In a robot hand's palm, a lead screw moves this carriage 18.2 mm up and down, and the carriage moves a push rod. Measure from the screw's axis, x outward and y to the palm. The nut is 6 mm across and 8 mm long. A ground steel 3 mm guide rod, parallel to the screw, stands at x 2.55, y −6. The rod's ball end is 4 mm wide, bored 2 mm, with its centre at x 1.35, y 7; its 6 mm eye must be able to lean. The load along the screw reaches 167 N either way. A spring 5.2 mm across runs alongside at about x −5.25, y 7.8, and the next finger's space begins at x 5.25. Every finger has a left and a right screw, mirror images of each other, which makes 1,600 carriages a year.

Because the rod pulls 7 mm off the screw, 167 N makes a tilting moment of 1.2 N m. The nut should not take it, so the guide's eye is 14 mm long while the body is only 8 mm high. The eye is bored 3.03 mm. Phosphor bronze slides well on the ground steel guide, and I mill the part from it.

The nut is bonded in a 6.04 mm bore. The ball sits in a clevis 4.1 mm wide, on a dowel pressed into 1.99 mm holes. Its cheeks are 0.95 mm thick and stand 4.2 mm high where the eye leans past them. Each takes 84 N at 2.8 mm from the thicker root: 234 N mm on 2.8 mm³, or 84 MPa.

The flank toward the spring is hollowed. But for a 0.2 mm lead-in at one end of the guide's bore, the shape is symmetrical about its mid-height, so the same piece turned over serves the other side.

The part in FreeCAD (millimetres):

```python
"""Side slider."""

import math
import FreeCAD as App
import Part
from FreeCAD import Vector

TIGHT = 0.01
FREE = 0.04
CUTTER_R = 1.6
DOWEL_D = 2
DOWEL_BORE = DOWEL_D - TIGHT
EAR = 4.3
AXLE_WASHER = (3.2, 5.5, 0.3)
BALL_W = 4
SIDE_SCREW, SIDE_GUIDE = (5.25, 0.2), (7.8, -5.8)
CLEVIS_REACH, CLEVIS_NOSE, SLIDER_H, SLIDER_R = 7, 2.1, 8, 3.7  # each rod's lower ball sits on a dowel between two cheeks
SIDE_CHEEK_Y = 4.2  # from here a side slider's cheeks are twice as high as their nose is long
NUT_D = 6
GUIDE_D = 3
GUIDE_PLAY = 0.03
GUIDE_EYE_R = 2.3
SIDE_EYE = (-7, 7)
X = Vector(1, 0, 0)
Z = Vector(0, 0, 1)


def on(centre, r, a, z=0):
    """The point at angle a on a circle."""
    return Vector(centre[0] + r * math.cos(a), centre[1] + r * math.sin(a), z)


def hole(d, start, axis, depth, lead_in=0):
    tool = Part.makeCylinder(d / 2, depth, start, axis)
    if lead_in:
        r = d / 2 + lead_in
        tool = tool.fuse(Part.makeCone(r, 0.3, r - 0.3, start, axis))
    return tool


BALL_X = EAR + AXLE_WASHER[2] + BALL_W / 2
SIDE_SLIDER_GUIDE = (SIDE_GUIDE[0] - SIDE_SCREW[0], SIDE_GUIDE[1] - SIDE_SCREW[1])
CLEVIS, CLEVIS_WALL, CLEVIS_TIP, SIDE_CLEVIS_X = BALL_W / 2 + 0.05, 3, CLEVIS_REACH + CLEVIS_NOSE, BALL_X - SIDE_SCREW[0]

inner, outer = SIDE_CLEVIS_X - CLEVIS_WALL, SIDE_CLEVIS_X + CLEVIS_WALL
hollow_r = 3.2
hollow = (inner - hollow_r, math.sqrt((SLIDER_R + hollow_r) ** 2 - (inner - hollow_r) ** 2))  # toward the closing spring

# Directions from the circles' centres to their tangent points
gx, gy = SIDE_SLIDER_GUIDE
a = math.atan2(gy, gx) - math.acos((SLIDER_R - GUIDE_EYE_R) / math.hypot(gx, gy))
b = math.atan2(-gy, outer - gx) - math.acos(GUIDE_EYE_R / math.hypot(outer - gx, gy))
h = math.atan2(hollow[1], hollow[0])

z = -SLIDER_H / 2
slider_start, slider_end = on((0, 0), SLIDER_R, h, z), on((0, 0), SLIDER_R, a, z)
guide_start, guide_end = on(SIDE_SLIDER_GUIDE, GUIDE_EYE_R, a, z), on(SIDE_SLIDER_GUIDE, GUIDE_EYE_R, b, z)
hollow_start = Vector(inner, hollow[1], z)
points = [guide_end, Vector(outer, 0, z), Vector(outer, CLEVIS_TIP, z), Vector(inner, CLEVIS_TIP, z), hollow_start]

edges = [
    Part.Arc(slider_start, Vector(-SLIDER_R, 0, z), slider_end).toShape(),
    Part.LineSegment(slider_end, guide_start).toShape(),
    Part.Arc(guide_start, on(SIDE_SLIDER_GUIDE, GUIDE_EYE_R, (a + b) / 2, z), guide_end).toShape(),
]
edges += [Part.LineSegment(p, q).toShape() for p, q in zip(points, points[1:])]
edges.append(Part.Arc(hollow_start, on(hollow, hollow_r, (h - math.pi) / 2, z), slider_start).toShape())
body = Part.Face(Part.Wire(edges)).extrude(Z * SLIDER_H)

eye_length = SIDE_EYE[1] - SIDE_EYE[0]
eye = Part.makeCylinder(GUIDE_EYE_R, eye_length, Vector(gx, gy, SIDE_EYE[0]), Z)
body = body.fuse(eye).removeSplitter()

# Above and below the cheeks
for bottom in (CLEVIS_NOSE, -CLEVIS_NOSE - SLIDER_H):
    body = body.cut(Part.makeBox(12, 14 - SIDE_CHEEK_Y, SLIDER_H, Vector(-6, SIDE_CHEEK_Y, bottom)))

# Slot between the cheeks
slot_y = SLIDER_R + 0.05
slot = Part.makeBox(2 * CLEVIS, 14 - slot_y, 2 * SLIDER_H, Vector(SIDE_CLEVIS_X - CLEVIS, slot_y, -SLIDER_H))
slot_corners = [e for e in slot.Edges if e.BoundBox.ZLength > SLIDER_H and abs(e.CenterOfMass.y - slot_y) < 0.01]
body = body.cut(slot.makeFillet(CUTTER_R, slot_corners))

body = body.cut(hole(DOWEL_BORE, Vector(SIDE_CLEVIS_X - SLIDER_R, CLEVIS_REACH, 0), X, 2 * SLIDER_R))
body = body.cut(hole(NUT_D + FREE, Vector(0, 0, SLIDER_H / 2), -Z, SLIDER_H))
body = body.cut(hole(GUIDE_D + GUIDE_PLAY, Vector(gx, gy, SIDE_EYE[1]), -Z, eye_length, 0.2))

result = body.removeSplitter()
Part.show(result)
```
